A ground-penetrating radar sends and receives through two flat dipoles on the floor of its nylon housing. This part is one half of a dipole.

- Centre frequency about 800 MHz, with a wide band for short pulses.
- The halves lie in line, 4 mm apart at the feed. A 1 mm wire is soldered to each, 1 mm from its inner end.
- A metal shield stands round each dipole, 96 x 148 mm inside, with the dipole along its length. The halves must not touch it.
- Absorber foam lies on top; sand is 5.5 mm below.
- It lies on the flat floor, stuck down with double-sided tape, and carries no load.
- 40 a year, all alike.

A thin rod would ring at one frequency, so I make each half a flat triangle, and the pair a bow tie. It widens from 6 mm at the feed to 70 mm over a length of 66 mm, a flare of about 52°. The narrow end still leaves room for the solder joint.

Both halves and the gap measure 136 mm, against a half wave of 187 mm in air. The broad flare and the sand close below lower the frequency; where it ends up is to be tested. The tips stay 6 mm from the shield and the sides 13 mm.

Copper solders easily. At 800 MHz the current runs in the outer 2 or 3 µm, so the 0.5 mm thickness is only for flatness and handling. The corners are rounded, 3 mm at the wide end. A laser cuts the shape from sheet.

CAD program (FreeCAD, mm):

```python
"""Antenna wing. Half a bow tie, for about 800 MHz."""

import FreeCAD as App
import Part
from FreeCAD import Vector

WING = (70, 66, 6)
WING_T = 0.5


def prism(corners, length):
    """A plate on XY through corners (x, y, radius), with its corners rounded."""
    points = [Vector(x, y, 0) for x, y, r in corners]
    solid = Part.Face(Part.makePolygon(points + points[:1])).extrude(Vector(0, 0, length))
    for radius in sorted({r for x, y, r in corners}):
        middles = [Vector(x, y, length / 2) for x, y, r in corners if r == radius]
        edges = [e for e in solid.Edges if any((e.CenterOfMass - m).Length < 1e-4 for m in middles)]
        solid = solid.makeFillet(radius, edges)
    return solid


wide, long, feed = WING
wing = prism([(-feed / 2, 0, 1), (feed / 2, 0, 1), (wide / 2, long, 3), (-wide / 2, long, 3)], WING_T)

result = wing
Part.show(result)
```
